Please design the upper housing of our four-pole contactor, 25 A a pole. A transfer switch has two, left and right, from one design: 6,000 a year. Origin is the centre of the joint with the base; x across the poles, z outward, mm.

- Base: rim 55.5 × 65.5, 2.9 screws at (21, 37.5) and (−21, −37.5), live coil screws at (±9, 39.5).
- Bobbin: flange 31.4 × 41, held down at z 0.
- Carrier: posts 9.4 × 10 at x ±6.5 and ±19.5; foot 48.4 × 10 stops at z 24, travels 5 inward with a 46 × 20 armature.
- Fixed contacts: 8 wide, seated at z 40, 2.2 screws at y ±19.5, M4 terminals at y ±26.5. Arcs burn within y ±17.
- Cover and shrouds: on z 54.5, 2.2 screws at (0, ±19).
- Interlock: 3 × 4, crossing the facing side walls at y 0, z 27.5 to 31.5.

Screwdrivers push 100 N on a terminal.

Four insulated poles, a guided carrier and eight terminals in one piece call for a moulding. I use flame-retardant glass-filled nylon because arcs burn beside it.

Barriers 3 mm thick divide four 10 mm bays, which are open at the ends for the wires. Each bay drops through a 34 mm long chamber into the magnet room. The barriers' lower edges, at z 24, stop the carrier's foot. Four small ribs guide the outer posts with 0.2 mm clearance at each end.

The terminal benches are 4.5 mm thick. Hexagon pockets, 7.3 mm across flats and 3.2 mm deep, keep the M4 nuts from turning. Hollows below the benches leave 2.4 mm end walls; solid blocks there would sink as they cooled. The walls beside the magnet room hold the bobbin down.

Two slides in the mould open 3.3 × 4.3 mm interlock windows, one in each side, so the same part works left or right. Cheeks 8 mm high keep fingers off the coil screws.

CAD program (FreeCAD, mm):

```python
"""Contact housing. Four arc chambers over the magnet room, with a terminal bay at each end of each."""

from math import cos, radians, sin, tan
import FreeCAD as App
import Part
from FreeCAD import Vector

K_W = 56
K_L = 66
WALL = 2.5
DRAFT = 0.5
POLE_PITCH, BAY_W = 13, 10
POLES = [POLE_PITCH * (i - 1.5) for i in range(4)]  # N N L L, all normally open, 25 A each
NUT_FLATS, NUT_H, TERMINAL_HOLE = 7, 3.2, 4.3  # an ISO 4032 M4 nut lies under each terminal
STROKE = 5
LEG = 7
CORE_LEG = 11
ARMATURE_LEG = 20
BOBBIN_H = 22
BOBBIN_Z = WALL + LEG
BASE_H = BOBBIN_Z + BOBBIN_H
RETURN_L = CORE_LEG + STROKE + ARMATURE_LEG - BOBBIN_H
CARRIER_Z, CARRIER_FOOT = BASE_H + RETURN_L + LEG, 3
POST_L = 10
CHAMBER_L = 34
BAYS_W = 3 * POLE_PITCH + BAY_W
BENCH_Z = 71.5
RIB_Z = 86
TERMINAL_Y = 26.5
TERMINALS = [(x, y) for x in POLES for y in (TERMINAL_Y, -TERMINAL_Y)]
CONTACT_FIX = [(x, y) for x in POLES for y in (19.5, -19.5)]
COIL_TERMINALS = [(x, 39.5) for x in (-9, 9)]
EARS = [(21, 37.5), (-21, -37.5)]
EAR_HOLE = 3.2
COVER_FIX = [(0, -19), (0, 19)]
SLIDER_Z = 59
SLIDER_H = 4
SLIDER_T = 3
SLIDER_PLAY = 0.3
UP = Vector(0, 0, 1)


def rectangle(width, length, z, radius=0):
    """A rectangular wire about the z axis, with round corners if it has a radius."""
    a, b = width / 2 - radius, length / 2 - radius
    corners = [Vector(a, b, z), Vector(-a, b, z), Vector(-a, -b, z), Vector(a, -b, z)]
    if radius == 0:
        return Part.makePolygon(corners + corners[:1])
    arcs = [Part.makeCircle(radius, c, UP, 90 * i, 90 * i + 90) for i, c in enumerate(corners)]
    edges = []
    for i, arc in enumerate(arcs):
        following = arcs[(i + 1) % 4]
        edges += [arc, Part.makeLine(arc.Vertexes[-1].Point, following.Vertexes[0].Point)]
    return Part.Wire(edges)


def blocks(points, width, length, z, height, taper=0, radius=0):
    """Drafted blocks that start at z and narrow towards their far ends, or widen if taper is negative."""
    inset = abs(height) * tan(radians(taper))
    near = rectangle(width, length, z, radius)
    far = rectangle(width - 2 * inset, length - 2 * inset, z + height, radius - inset if radius else 0)
    block = Part.makeLoft([near, far], True, True)
    return [block.translated(Vector(x, y, 0)) for x, y in points]


def cored(points, d, z, depth):
    """Moulded holes that narrow downwards from their mouths at z."""
    return [
        Part.makeCone(d / 2, d / 2 - depth * sin(radians(DRAFT)), depth, Vector(x, y, z), -UP)
        for x, y in points
    ]


def nut_pockets(points, z, flats=NUT_FLATS, high=NUT_H):
    """Pockets below z that keep the terminals' nuts from turning."""
    wires = []
    for depth in (0, high):
        radius = (flats / 2 + 0.15 - depth * tan(radians(1))) / cos(radians(30))
        wires.append(Part.makePolygon([
            Vector(radius * cos(radians(a)), radius * sin(radians(a)), z - depth)
            for a in range(30, 391, 60)
        ]))
    pocket = Part.makeLoft(wires, True, True)
    return [pocket.translated(Vector(x, y, 0)) for x, y in points]


def slider_window(side):
    """The room of the side core that opens one wall of the housing."""
    window = blocks([(0, 0)], SLIDER_H + SLIDER_PLAY, SLIDER_T + SLIDER_PLAY, 0, K_W, -DRAFT)[0]
    place = App.Placement(
        Vector(side * BAYS_W / 2, 0, SLIDER_Z + SLIDER_H / 2 - BASE_H),
        App.Rotation(Vector(0, 1, 0), side * 90),
    )
    return window.transformed(place.toMatrix())


bench, room = BENCH_Z - BASE_H, CARRIER_Z + CARRIER_FOOT - BASE_H
top = RIB_Z - BASE_H
bays, under = [(x, 0) for x in POLES], bench - NUT_H - 1.3
guides = [(x, y) for x in (-BAYS_W / 2, BAYS_W / 2) for y in (-(POST_L + 2.4) / 2, (POST_L + 2.4) / 2)]

housing = blocks([(0, 0)], K_W, K_L, 0, top, DRAFT, 2)[0]
ears = blocks([(x, y - 2 * y / abs(y)) for x, y in EARS], 8, 12, 0, WALL, radius=3)
housing = housing.fuse(ears).removeSplitter()
housing = housing.cut(cored(EARS, EAR_HOLE, WALL, WALL))

# cheeks keep fingers off the coil screws
cheeks = [(x + dx, y + 0.5) for x, y in COIL_TERMINALS for dx in (-5.2, 5.2)]
housing = housing.fuse(blocks(cheeks, 2, 16, 0, 8, 1)).removeSplitter()

ribs = blocks(guides, 2.4, 2, bench, RIB_Z - BENCH_Z, DRAFT)
ribs += blocks(COVER_FIX, 4.7, 5, bench, RIB_Z - BENCH_Z, DRAFT)
open_bays = blocks(bays, BAY_W, K_L + 2, bench, RIB_Z - BENCH_Z, -DRAFT)
housing = housing.cut([bay.cut(ribs) for bay in open_bays])

guide_ribs = blocks(guides, 2.4, 2, bench, room - bench, DRAFT)
chambers = blocks(bays, BAY_W, CHAMBER_L, bench, room - bench, -DRAFT)
housing = housing.cut([chamber.cut(guide_ribs) for chamber in chambers])

housing = housing.cut(blocks([(0, 0)], BAYS_W + 0.5, CHAMBER_L + 0.5, room, -bench, -DRAFT))
ends = [(0, y) for y in (-(TERMINAL_Y - 1.75), TERMINAL_Y - 1.75)]
housing = housing.cut(blocks(ends, BAYS_W + 0.5, 11, under, -bench, -DRAFT, 1))
recesses = [(x, y) for x in (-POLE_PITCH, 0, POLE_PITCH) for y in (-21, 21)]
housing = housing.cut(blocks(recesses, 6, 3, under, 2.5, 1, 1))

bosses = [
    Part.makeCone(2.1, 2.1 - 2 * tan(radians(1)), 2, Vector(x, y, under), -UP)
    for x, y in CONTACT_FIX
]
housing = housing.fuse(bosses).removeSplitter()
housing = housing.cut(cored(CONTACT_FIX, 1.8, bench, 5.2))
housing = housing.cut(nut_pockets(TERMINALS, bench))
housing = housing.cut([
    Part.makeCylinder(TERMINAL_HOLE / 2, top + 2, Vector(x, y, -1)) for x, y in TERMINALS
])
housing = housing.cut([
    Part.makeCylinder(1.7 / 2, 7 + 1, Vector(x, y, top - 7)) for x, y in COVER_FIX
])
housing = housing.cut([slider_window(-1), slider_window(1)])

result = housing
Part.show(result)
```
